- Shows the rating of a transformer bushing (24 kV, 50 Hz, 16 kA, 125 kV impulse) to staff on site, for the bushing's whole life.
- Sits on the round collar of a painted cast aluminium flange. The collar's radius is 170.6 mm at the plate's mid-height and shrinks upward with a 1.5° draft.
- Height datum is the top face of the flange's plate. The collar is free from 3 mm to 33 mm above it.
- Two holes for 3 mm grooved pins are drilled in the collar, 17 mm above the datum and 22° apart. The pin heads are 5.2 mm across.
- No load beyond handling and washing.
- Outdoors in rain and dust, air from −25 to +40 °C, on a warm flange.
- Quantity: 300 a year.

A rating plate outdoors must not rust, and on an aluminium flange it should not form a couple with another metal. Aluminium 5052-H32 sheet, 0.8 mm thick, meets both needs. It is cut out and rolled to the collar's 170.6 mm radius.

Rolling is needed because a flat plate would spring back. Bent to this curve it reaches only 70,000 × 0.4 / 171 = 164 MPa, which is below yield, so the ends beyond the pins would lift.

The plate is 22 mm high and fits the 30 mm band with 3 mm to spare below and 5 mm above. Over that height the draft changes the radius by only 22 × tan 1.5° = 0.6 mm, so a plain cylindrical curve, tilted with the collar, lies close enough.

It covers 27° of arc, about 81 mm. That puts the hole centres 7.5 mm from the ends and leaves about 60 mm between the pin heads for text. The holes are 3.3 mm, so small errors in spacing do not stop the 3 mm pins.

A blank plate would show no rating. So before it is rolled, the rating is engraved in its outer face, 0.2 mm deep and in characters 3 mm high, so that it outlasts weather and washing. This leaves 0.6 mm of metal under the characters.

The rating stands in four lines: 24 kV, 16 kA, 50 Hz and LI 125 kV, where LI means lightning impulse. The longest line takes 26 mm of the 60 mm between the pin heads. At 4.5 mm from line to line the four take 3 × 4.5 + 3 = 16.5 mm of the 22 mm height.

The model, in CadQuery:

```python
"""Nameplate.

The origin is the middle of the back face, 17 mm above the top face of the flange's plate;
y points up along the collar and z outward. PLATE_Z, PLATE_TOP and LABEL_Z are heights above
the flange's lower sealing face, which lies 57 mm below the top face of its plate.
"""

from math import cos, radians, sin, tan
import cadquery as cq

PLATE_Z = 27
PLATE_T = 30
PLATE_TOP = PLATE_Z + PLATE_T
COLLAR_R = 171
COLLAR_DRAFT = 1.5
LABEL_ARC = 27
LABEL_Z = 74
LABEL_H = 22
LABEL_T = 0.8
RIVET_ARC = 22
RIVET_HOLE = 3.3
RATING = ("24 kV", "16 kA", "50 Hz", "LI 125 kV")  # LI is lightning impulse
TEXT_DEPTH = 0.2
TEXT_UNIT = 0.5  # width of a stroke; a character is 4 units wide and 6 high
TEXT_PITCH = 3  # from character to character
LINE_PITCH = 4.5

# Outlines of the engraved characters, in text units; a second outline is left standing
CHARACTERS = {
    "0": [[(0, 0), (4, 0), (4, 6), (0, 6)], [(1, 1), (3, 1), (3, 5), (1, 5)]],
    "1": [[(1.5, 0), (2.5, 0), (2.5, 6), (1.5, 6), (0, 4.5), (0, 3.5), (1.5, 5)]],
    "2": [[(0, 0), (4, 0), (4, 1), (1, 1), (1, 2.5), (4, 2.5),
           (4, 6), (0, 6), (0, 5), (3, 5), (3, 3.5), (0, 3.5)]],
    "4": [[(3, 0), (4, 0), (4, 6), (3, 6), (3, 3.5),
           (1, 3.5), (1, 6), (0, 6), (0, 2.5), (3, 2.5)]],
    "5": [[(0, 0), (4, 0), (4, 3.5), (1, 3.5), (1, 5), (4, 5),
           (4, 6), (0, 6), (0, 2.5), (3, 2.5), (3, 1), (0, 1)]],
    "6": [[(0, 0), (4, 0), (4, 3.5), (1, 3.5), (1, 5), (4, 5), (4, 6), (0, 6)],
          [(1, 1), (3, 1), (3, 2.5), (1, 2.5)]],
    "A": [[(0, 0), (1, 0), (1.25, 1), (2.75, 1), (3, 0), (4, 0), (2.5, 6), (1.5, 6)],
          [(1.5, 2), (2.5, 2), (2, 4)]],
    "H": [[(0, 0), (1, 0), (1, 2.5), (3, 2.5), (3, 0), (4, 0),
           (4, 6), (3, 6), (3, 3.5), (1, 3.5), (1, 6), (0, 6)]],
    "I": [[(1.5, 0), (2.5, 0), (2.5, 6), (1.5, 6)]],
    "L": [[(0, 0), (4, 0), (4, 1), (1, 1), (1, 6), (0, 6)]],
    "V": [[(1.5, 0), (2.5, 0), (4, 6), (3, 6), (2, 2), (1, 6), (0, 6)]],
    "k": [[(0, 0), (1, 0), (1, 1), (1.75, 1.75), (2.75, 0), (4, 0),
           (2.5, 2.5), (4, 4), (2.5, 4), (1, 2.5), (1, 6), (0, 6)]],
    "z": [[(0, 0), (4, 0), (4, 1), (1.5, 1), (4, 3),
           (4, 4), (0, 4), (0, 3), (2.5, 3), (0, 1)]],
}


def collar_r(z):
    """Radius of the flange's drafted upper collar."""
    return COLLAR_R - (z - PLATE_TOP) * tan(radians(COLLAR_DRAFT))


LABEL_R = collar_r(LABEL_Z)
OUTER_R = LABEL_R + LABEL_T
END_X = sin(radians(LABEL_ARC / 2))
END_Z = cos(radians(LABEL_ARC / 2))

plate = (
    cq.Workplane("XZ")
    .moveTo(-LABEL_R * END_X, LABEL_R * END_Z - LABEL_R)
    .threePointArc((0, 0), (LABEL_R * END_X, LABEL_R * END_Z - LABEL_R))
    .lineTo(OUTER_R * END_X, OUTER_R * END_Z - LABEL_R)
    .threePointArc((0, LABEL_T), (-OUTER_R * END_X, OUTER_R * END_Z - LABEL_R))
    .close()
    .extrude(LABEL_H / 2, both=True)
)

rivet_hole = cq.Workplane("XY").circle(RIVET_HOLE / 2).extrude(2 * LABEL_T, both=True)
for side in (-1, 1):
    plate = plate.cut(rivet_hole.rotate((0, 0, -LABEL_R), (0, 1, -LABEL_R), side * RIVET_ARC / 2))

# Rating, engraved in the outer face; each character is turned to its place on the curve
for row, line in enumerate(RATING):
    foot = ((len(RATING) - 1) / 2 - row) * LINE_PITCH - 3 * TEXT_UNIT
    for column, character in enumerate(line):
        if character == " ":
            continue
        cutter = cq.Workplane("XY", origin=(-2 * TEXT_UNIT, foot, LABEL_T - TEXT_DEPTH))
        for outline in CHARACTERS[character]:
            cutter = cutter.polyline([(x * TEXT_UNIT, y * TEXT_UNIT) for x, y in outline]).close()
        cutter = cutter.extrude(2 * TEXT_DEPTH)
        turn = (column - (len(line) - 1) / 2) * TEXT_PITCH / (OUTER_R * radians(1))
        plate = plate.cut(cutter.rotate((0, 0, -LABEL_R), (0, 1, -LABEL_R), turn))

result = plate
```
